- Holds the main switch, a lamp and the charging socket of a battery-driven camera dolly, behind a window in a housing.
- Datum: the midpoint between two M4 posts, 144 mm apart, whose ends carry this part.
- The window is 134 x 42 mm, centred 3 mm above the datum. The cover's outer face is 22 mm in front of the posts' ends.
- Inside, the housing is 166 mm wide; its floor is 27 mm below the datum.
- Main switch: snaps into a cut-out of 22 x 28.5 mm in a 2 mm wall, and stands 9 mm proud.
- Lamp: 10 mm thread, head 14 mm. Charging socket: 16 mm thread, head 19 mm. Both are held by nuts behind.
- Nothing may stick out of the housing, where it would be knocked in transport.
- 40 a year.

A flat plate is enough, because the posts already set its depth. Its front face comes 20 mm behind the cover's outer face, and the tallest control is 9 mm, so everything stays sunk.

The switch's clips decide the thickness: 2 mm. I take aluminium 5052-H32 sheet and cut it by laser, with all holes in the same pass. At 40 a year that needs no tool, and the square cut-out costs no more than a round one.

The plate measures 158 x 48 mm. It reaches 12 mm past the window at each side, so that the screws at ±72 mm are hidden behind the cover, and it keeps 4 mm from the housing's sides and 3 mm from its floor.

The three cut-outs sit 3 mm above the screw line, in the middle of the window: the switch at -36 mm, the lamp at -4 mm and the socket at 30 mm. That leaves room for a thumb on the switch and for a plug. The round holes are 10.2 and 16.2 mm. At 10 and 16 mm they would be no wider than the threads that go through them, and a hole that the laser leaves 0.1 mm small wouldn't take its lamp or socket. The heads of 14 and 19 mm still cover them. The aluminium is left bare.

The part in CadQuery (millimetres):

```python
"""Switch panel."""

import cadquery as cq

CLEARANCE = {3: 3.4, 4: 4.5, 5: 5.5, 6: 6.6, 8: 9, 10: 11}
WINDOW = (134, 42)
PANEL_T = 2
PANEL_POST_X = 72
PANEL_SWITCH_X, PANEL_LAMP_X, PANEL_SOCKET_X = -36, -4, 30

result = (
    cq.Workplane("XY")
    .rect(2 * PANEL_POST_X + 14, WINDOW[1] + 6)
    .extrude(PANEL_T)
    .edges("|Z")
    .fillet(3)
    .cut(
        cq.Workplane("XY")
        .pushPoints([(-PANEL_POST_X, 0), (PANEL_POST_X, 0)])
        .circle(CLEARANCE[4] / 2)
        .extrude(PANEL_T)
    )
    .cut(cq.Workplane("XY").center(PANEL_SWITCH_X, 3).rect(22, 28.5).extrude(PANEL_T))
    # 0.2 wider than the thread, as is the socket's
    .cut(cq.Workplane("XY").center(PANEL_LAMP_X, 3).circle(5.1).extrude(PANEL_T))
    .cut(cq.Workplane("XY").center(PANEL_SOCKET_X, 3).circle(8.1).extrude(PANEL_T))
)
```
